This part stands a 24 kg robot arm, carrying 5 kg, on a flat plate. Datum: centre of the underside, z up, x toward the cable exit.

- Plate: four M8 bolts on a 148 mm circle at 45° to x; two 6 mm dowels at x = -10, y = ±73.
- First joint: its Ø111.9 flange enters 7.5 mm deep from a rim at z = 50.5. Twelve M4 screws on radius 50, every 30° from 15°, need 10 mm of thread. A radial M4 screw passes the wall at z = 46.5, on the +y side. A Ø117 rubber band rests on the rim.
- Supply socket: M20 x 1.5, 10 mm long, pointing along x, with a 22 mm hexagon. Fingers must turn the plug's ring above the plate.
- Two inline connectors and spare wire lie inside, in about Ø75 x 30 mm.

It sees 210 N·m of tilt and 207 N·m of twist, indoors with splashes. 4,000 a year.

The part is a thick foot under a hollow neck, so I cast it in A356 in a steel mould. Die casting would leave pores in the heavy disc, where the bolts clamp.

The disc is Ø170 x 21.5 mm. Tilt is worst when the arm leans in line with a bolt: it then puts about 210 / (2 × 0.074) = 1,420 N on it, which is little for an M8. The neck is about Ø120 at the rim and widens downward by 2° for draft. Inside it a Ø88 well leaves 4 mm of metal between the M4 threads and the cavity, and holds connectors and wire. Its 6 mm floor keeps splashes out from below.

The socket needs a flat seat, so a block 38 mm wide and 41 mm high grows out of the neck. A Ø28 spot face at x = 83 puts the socket's nose beyond the disc, and its axis at z = 23 leaves room for fingers. Underside, port, holes and socket seat are machined; the rest stays as cast under powder coat.

CAD program (CadQuery, mm):

```python
"""Base."""

from math import radians, tan

import cadquery as cq

SHOULDER_HEIGHT = 122
LEAD_IN = 0.4
GRAVITY_STOCK = 1.5
PITCH = {2: 0.4, 2.5: 0.45, 3: 0.5, 4: 0.7, 6: 1}

MATE_Z = -71.5  # the mating port's rim
FLANGE_D, RECESS = 112, 7.5
SCREW, COUPLING_R, COUPLING_COUNT, COUPLING_START = 4, 50, 12, 15
COUPLING_DEPTH, POSITION_DEPTH = 10, 4

BASE_D, BASE_T, BASE_NECK_D, BASE_EDGE = 170, 21.5, 119.5, 1.5
BASE_H = SHOULDER_HEIGHT + MATE_Z
BLOCK_W, BLOCK_H, BLOCK_BLEND, NECK_EDGE = 38, 41, 3, 1.2
EDGE_BREAK = 0.5  # the underside's rim and the mouths of the holes in the disc
BASE_BOLT_D, BASE_BOLT_R, DOWEL_D, DOWEL_AT = 9, 74, 6, (-10, 73)
WELL_D, WELL_FLOOR = 88, 6
INLET_Z, INLET_X, INLET_D = 23, 83, 28  # the socket stands on a spot face, so the plug's coupling ring turns clear of block and table
INLET_THREAD, INLET_PITCH, INLET_LENGTH = 20, 1.5, 10


def lean(depth, angle):
    return depth * tan(radians(angle))


def turned(points, origin=(0, 0, 0)):
    """A half section of points (r, z), revolved about the vertical axis."""
    return cq.Workplane("XZ", origin=origin).polyline(points).close().revolve(360, (0, 0, 0), (0, 1, 0))


def thread_depths(d, engaged):
    """Depths of the thread and of its drilled hole for a screw that enters so far."""
    return round(engaged + 1.6 * PITCH[d], 1), round(engaged + 3.6 * PITCH[d], 1)


def tapped(d, engaged):
    """A blind tapped hole below z = 0."""
    (thread, drilled), core = thread_depths(d, engaged), (d - PITCH[d]) / 2
    return turned([(0, 0), (d / 2, 0), (d / 2, -thread), (core, -thread), (core, -drilled), (0, -drilled - lean(core, 20))])


def neck_r(z):
    return BASE_NECK_D / 2 + lean(BASE_H + GRAVITY_STOCK - z, 2)


def rim_r(z):
    return BASE_D / 2 - lean(z + GRAVITY_STOCK, 1)


# the block that carries the inlet
low = BASE_T - 3
block_top = BLOCK_W / 2 - lean(BLOCK_H - low, 2)
block = (
    cq.Sketch()
    .polygon([(-BLOCK_W / 2, low), (BLOCK_W / 2, low), (block_top, BLOCK_H), (-block_top, BLOCK_H), (-BLOCK_W / 2, low)])
    .vertices(">Y")
    .fillet(3)
)
base = (
    cq.Workplane("YZ", origin=(WELL_D / 2 + 2, 0, 0))
    .placeSketch(block)
    .extrude((BASE_D - WELL_D) / 2)
    .intersect(turned([(0, 0), (rim_r(0), 0), (rim_r(BASE_H), BASE_H), (0, BASE_H)]))
)

# the neck, with its seam turned away from the block
neck = turned([(0, low), (neck_r(low), low), (neck_r(BASE_H), BASE_H), (0, BASE_H)]).rotate((0, 0, 0), (0, 0, 1), 180)
base = (
    base.union(neck)
    .edges(cq.selectors.BoxSelector((50, -BLOCK_W / 2, BASE_T), (65, BLOCK_W / 2, BASE_H)))
    .fillet(BLOCK_BLEND)
)

plinth = (
    cq.Sketch()
    .polygon([
        (0, 0),
        (rim_r(0), 0),
        (rim_r(BASE_T), BASE_T),
        (neck_r(BASE_T), BASE_T),
        (neck_r(BASE_T) - 0.5, BASE_T + 4),
        (0, BASE_T + 4),
        (0, 0),
    ])
    .vertices(">>Y[-2]")
    .fillet(BASE_EDGE)
)
base = base.union(cq.Workplane("XZ").placeSketch(plinth).revolve(360, (0, 0, 0), (0, 1, 0)))

face = BASE_H - RECESS + GRAVITY_STOCK
well = (
    cq.Sketch()
    .polygon([
        (0, WELL_FLOOR),
        (WELL_D / 2 - lean(face - WELL_FLOOR, 3), WELL_FLOOR),
        (WELL_D / 2, face),
        (0, face),
        (0, WELL_FLOOR),
    ])
    .vertices(">>X[-2]")
    .fillet(4)
)
base = base.cut(cq.Workplane("XZ").placeSketch(well).revolve(360, (0, 0, 0), (0, 1, 0)))

# the port: rim, recess, coupling threads and the position screw's hole
r = FLANGE_D / 2
recess = turned([(0, -RECESS), (r, -RECESS), (r, -LEAD_IN), (r + LEAD_IN, 0), (0, 0)], origin=(0, 0, BASE_H))
position_hole = (
    cq.Workplane("XZ", origin=(0, r + 5, BASE_H - POSITION_DEPTH))
    .circle((SCREW + 0.1) / 2)
    .extrude(10)
)
thread = tapped(SCREW, COUPLING_DEPTH).val()
threads = (
    cq.Workplane("XY", origin=(0, 0, BASE_H - RECESS))
    .polarArray(COUPLING_R, COUPLING_START, 360, COUPLING_COUNT)
    .eachpoint(lambda loc: thread.moved(loc), useLocalCoordinates=True)
)
base = base.cut(recess).cut(position_hole).cut(threads)
base = base.faces(">Z").edges(cq.selectors.RadiusNthSelector(-1)).chamfer(NECK_EDGE)

# bolt and dowel holes in the disc
bolts = cq.Workplane("XY", origin=(0, 0, -1)).polarArray(BASE_BOLT_R, 45, 360, 4).circle(BASE_BOLT_D / 2).extrude(BASE_T + 2)
dowels = (
    cq.Workplane("XY", origin=(0, 0, -1))
    .pushPoints([DOWEL_AT, (DOWEL_AT[0], -DOWEL_AT[1])])
    .circle(DOWEL_D / 2)
    .extrude(BASE_T + 2)
)
base = (
    base.cut(bolts)
    .cut(dowels)
    .edges("%CIRCLE")
    .filter(lambda e: e.radius() < BASE_BOLT_D and min(abs(e.Center().z), abs(e.Center().z - BASE_T)) < 0.01)
    .chamfer(EDGE_BREAK)
)
base = base.cut(turned([(BASE_D / 2 - EDGE_BREAK, 0), (BASE_D / 2 + 1, 0), (BASE_D / 2 + 1, EDGE_BREAK + 1)]))

# the inlet: spot face, thread and passage into the well
core, thread_end, well_end = (INLET_THREAD - INLET_PITCH) / 2, -INLET_LENGTH - 2 * INLET_PITCH, WELL_D / 2 - 6 - INLET_X
inlet = (
    cq.Workplane("XZ", origin=(INLET_X, 0, INLET_Z))
    .polyline([
        (20, 0),
        (20, INLET_D / 2),
        (0, INLET_D / 2),
        (0, INLET_THREAD / 2),
        (thread_end, INLET_THREAD / 2),
        (thread_end, core),
        (well_end, core),
        (well_end, 0),
    ])
    .close()
    .revolve(360, (0, 0, 0), (1, 0, 0))
)

result = base.cut(inlet)
```
